Inside a rotary evaporator's drive, a motor turns the flask's hub by toothed belt. The drive's case is split into two castings. This part lies in the split, carries the motor and keeps the hub's bearings in the rear casting. Measure from the hub's axis, x toward the motor.

- Casting rims: 42 mm radius about the hub, straight sides at y ±42, square end at x 105 with 12 mm corners. M4 screws pass at x 28 and 96, y ±33.
- Motor: NEMA 17, four M3 holes on a 31 mm square, 22 mm pilot, nominally at x 77.6. The belt's length is fixed, so the motor needs 0.75 mm of adjustment each way.
- Bearing: its 37 mm outer ring lies flush with the rear rim and must be held. Its inner ring, 28.8 mm across, turns.
- The hub's pulley turns 4 mm in front of the rear rim.
- Belt pull: 280 N mm / 8.6 mm = 33 N.
- Quantity: 800 a year.

Everything this part touches is flat, so a laser-cut sheet does the job with no tooling and no machining.

The sheet is 3 mm thick. The hub's pulley turns 4 mm from the rear rim, so 1 mm of clearance remains.

The hub passes through a 34 mm hole. Its edge covers the bearing's outer ring by 1.5 mm all round and stays 2.6 mm clear of the turning inner ring, so the plate retains the bearings without a separate cover.

The motor's pilot and its four screws sit in slots, all 1.5 mm between end centres and all along x. Sliding the motor from the middle to either end changes the belt's path by about 1.5 mm. The pilot slot is 22.3 mm wide, so the motor moves without straying sideways.

The outline follows the castings, and four 4.5 mm holes let the case screws clamp all three together. Aluminium 5052 cuts cleanly. The edge shows between the castings, so it is powder coated.

The part in CadQuery (millimetres):

```python
"""Motor plate."""

import cadquery as cq

NEMA17 = 31
DRIVE_R = 42
DRIVE_BACK = 105
HOUSING_RIM = -28
CARRIER_RIM = -25
DRIVE_SCREWS = [(x, y) for x in (28, 96) for y in (-33, 33)]
MOTOR_X = 77.6
BELT_TAKE_UP = 1.5

HOUSING_BORE = 34

plate = (
    cq.Workplane("XY", origin=(0, 0, HOUSING_RIM))
    .moveTo(0, DRIVE_R)
    .threePointArc((-DRIVE_R, 0), (0, -DRIVE_R))
    .lineTo(DRIVE_BACK, -DRIVE_R)
    .lineTo(DRIVE_BACK, DRIVE_R)
    .close()
    .extrude(CARRIER_RIM - HOUSING_RIM)
    .edges("|Z and >X")
    .fillet(12)
)

result = (
    plate.faces(">Z")
    .workplane(origin=(0, 0, 0))
    .hole(HOUSING_BORE)
    .pushPoints(DRIVE_SCREWS)
    .hole(4.5)
    # NEMA 17, in slots that tension the belt
    .center(MOTOR_X, 0)
    .slot2D(BELT_TAKE_UP + 22.3, 22.3)
    .cutThruAll()
    .rarray(NEMA17, NEMA17, 2, 2)
    .slot2D(BELT_TAKE_UP + 3.4, 3.4)
    .cutThruAll()
)
```
